Two belt idlers sit on the outside of an upright 2 mm steel cheek in an underwater robot. Each idler's post is screwed onto an M5 stud that comes through the cheek from behind. Nobody can reach the back once the robot is built, so one part there must hold both studs.

Measured from the drive's axis, y along the cheek and z up:
- Press-in M5 studs at y ±62, z 10.5, each for a 5 mm hole. They are of age-hardened stainless steel A286, the kind made for stainless sheet.
- They pass upright slots in the cheek, 5.5 mm wide, and can shift 4 mm up or down for belt setting.
- The studs must not turn when a post is tightened with 5 N m.
- A round drive housing, 72 mm across, lies on the axis against the same face.
- Foam begins 4 mm behind the cheek.
- Always wet with pool water; 1,000 a year.

One plate joins both studs, so neither can spin. At 5 N m the far stud sees 5 / 0.124 = 40 N along its slot. A hand on its idler holds that; if not, the stud stops at the slot's end after less than 4 degrees.

The plate must pass the 72 mm housing, so it is an arch. Its inner edge runs 41 mm above the axis. With the plate shifted down by its full 4 mm, that still leaves 1 mm over the housing's 36 mm radius. The bridge is 10 mm high, and the legs come down outside the housing to the stud holes, with 5 mm of metal left under each hole.

Stainless 316 sheet, 2 mm thick, takes half of the 4 mm of room and grips press-in studs. It is laser cut with no bends, and tumbled. All corners have R3.

CAD program (CadQuery, mm):

```python
"""Idler yoke. Lies behind the cheek and carries both idlers' studs through its slots.

Drawn flat, with y along the program's x and z along its y. Here z counts from the pool's floor; the drive's axis lies at z = 67.
"""

import cadquery as cq

SHEET_T = 2
IDLER_Y = 62
IDLER_Z = 77.5
YOKE_EDGE = [(40, 108), (55, 70), (70, 70), (70, 85), (48, 118)]       # y, z; it keeps the idlers' studs from turning

yoke = (
    cq.Workplane("XY")
    .polyline(YOKE_EDGE + [(-y, z) for y, z in YOKE_EDGE[::-1]])
    .close()
    .extrude(SHEET_T)
    .edges("|Z")
    .fillet(3)
    .faces(">Z")
    .workplane(origin=(0, 0, 0))
    .pushPoints([(s * IDLER_Y, IDLER_Z) for s in (-1, 1)])
    .hole(5)
)

result = yoke
```
